Please design the piece that keeps a thin ball bearing in its plastic seat. The bearing carries a wiping pad of a window robot. When somebody shoves the robot onto the glass, the housing tries to slide off the outer ring with up to 60 N.

Datum: the bearing's axis and its upper face, which is level with the housing round it. The outer ring runs from 34.6 to 37 mm diameter. The inner ring ends at 32.4 mm and turns, as does the hub through it. The housing offers three bosses at 21 mm radius, at 90, 210 and 330 degrees, with 1.7 mm pilot holes for 2.2 mm screws whose heads are 1.8 mm high.

A gear turns above: its web is 4.3 mm over the datum and its rim's inside is at 23.9 mm radius. There is grease, and some damp. Quantity: 120,000 a year.

Only the outer ring may be touched, and there is little height, so this is a flat ring of 1 mm galvanised sheet. Stamping suits it: everything lies in one plane, and the zinc is enough for a greased, slightly damp place.

The bore is 35.4 mm. That covers 0.8 mm of the outer ring all round and stays 1.5 mm clear of the inner ring. The band is 2.8 mm wide, out to 20.5 mm radius, and three round lugs of 2.5 mm radius carry the 2.6 mm screw holes. The lugs end at 23.5 mm, 0.4 mm inside the gear's rim. Plate and screw heads together stand 2.8 mm high, under the 4.3 mm web.

A push of 60 N gives each screw 20 N. Fillets of 1.5 mm lead the lugs into the ring. The screw holes are pierced first; bore and outline are cut in one stroke, so they stay true to each other.

The part in build123d (millimetres):

```python
"""Bearing retainer."""

import math
from build123d import *

WALL = 2
DRAFT = 0.6
SMALL_HOLE = 2.6
BEARING_OD = 37
BEARING_WEB_D = 35.4
RETAINER_T, RETAINER_R, RETAINER_LUG_R = 1, 21, 2.5
RETAINER_SCREWS = (90, 210, 330)
STANDING = (Align.CENTER, Align.CENTER, Align.MIN)
CUT = Mode.SUBTRACT


def lean(height, angle=DRAFT):
    return abs(height) * math.tan(math.radians(angle))


def polar(radius, angle):
    return radius * math.cos(math.radians(angle)), radius * math.sin(math.radians(angle))


def posts(points, root, tip, diameter, angle=DRAFT, mode=Mode.ADD):
    """Round bosses, or cored holes, of that diameter at the tip and wider at the root."""
    wide, narrow = diameter / 2 + lean(tip - root, angle), diameter / 2
    with Locations(*[(x, y, min(root, tip)) for x, y in points]):
        if angle:
            Cone(*((wide, narrow) if tip > root else (narrow, wide)), abs(tip - root), align=STANDING, mode=mode)
        else:
            Cylinder(narrow, abs(tip - root), align=STANDING, mode=mode)


def holes(points, mouth, end, diameter):
    posts(points, mouth, end, diameter, 0, CUT)


CENTRE = [(0, 0)]


def retainer_plan():
    with BuildSketch() as plan:
        Circle(BEARING_OD / 2 + WALL)
        with Locations(*[polar(RETAINER_R, angle) for angle in RETAINER_SCREWS]):
            Circle(RETAINER_LUG_R)
        fillet(plan.vertices().filter_by(lambda v: abs(math.hypot(v.X, v.Y) - BEARING_OD / 2 - WALL) < 0.01), 1.5)
    return plan.sketch


with BuildPart() as retainer:
    extrude(retainer_plan(), RETAINER_T)
    holes(CENTRE, 0, RETAINER_T, BEARING_WEB_D)
    holes([polar(RETAINER_R, angle) for angle in RETAINER_SCREWS], 0, RETAINER_T, SMALL_HOLE)

result = retainer.part
```
